- On a short circuit, a steel plunger throws this part against the breaker's trip lever.
- Datum: the floor of the well in the plunger, at rest. The well is 3.2 mm wide and 7 mm deep.
- The plunger rises 4 mm, to a fixed steel core whose face is 11 mm above the datum.
- The part acts through a 2.2 mm hole in the core, which ends 17.1 mm above the datum.
- The lever's paddle waits at 18.3 mm. The plunger should gather about 1 mm of free run before the blow.
- A spring round the part holds it down in the well. It is 2.3 mm inside and 2.8 mm outside, and needs 9 mm below the core's face.
- The push is an estimated 7 N at most.
- The end comes close to the live contact arm. The part must not lead magnetic flux across the plunger's gap.
- Quantity: 200,000 a year.

A steel rod would carry flux past the working gap and bring metal towards the live arm. This one is therefore injection moulded in PBT-GF30 V0.

It is a plain rod with a head. The head is 3.0 mm across, a loose fit in the well, and 2 mm thick, which leaves the spring its 11 − 2 = 9 mm. The spring bears on the step between head and rod, so nothing else has to hold the striker in the plunger.

The rod is 1.8 mm thick. It has 0.2 mm all round in the core's hole and fits inside the spring. Under 7 N it sees 7 / 2.5 = 2.8 MPa.

The whole piece is 17.2 mm long, so at rest it stands just 0.1 mm out of the core. It runs 18.3 − 17.2 = 1.1 mm before it meets the paddle, and 2.9 mm of the stroke is left to push it.

The mould parts along the axis, so the rod needs no taper.

The part in CadQuery (millimetres):

```python
"""Striker. The core spring holds its head on the floor of the plunger's well."""

import cadquery as cq

PLAY = 0.2
WELL_D = 3.2
ROD_D = 1.8
STRIKER_L = 17.2
STRIKER_HEAD = 2


result = (
    cq.Workplane("XY")
    .circle((WELL_D - PLAY) / 2)
    .extrude(STRIKER_HEAD)
    .faces(">Z")
    .workplane()
    .circle(ROD_D / 2)
    .extrude(STRIKER_L - STRIKER_HEAD)
)
```
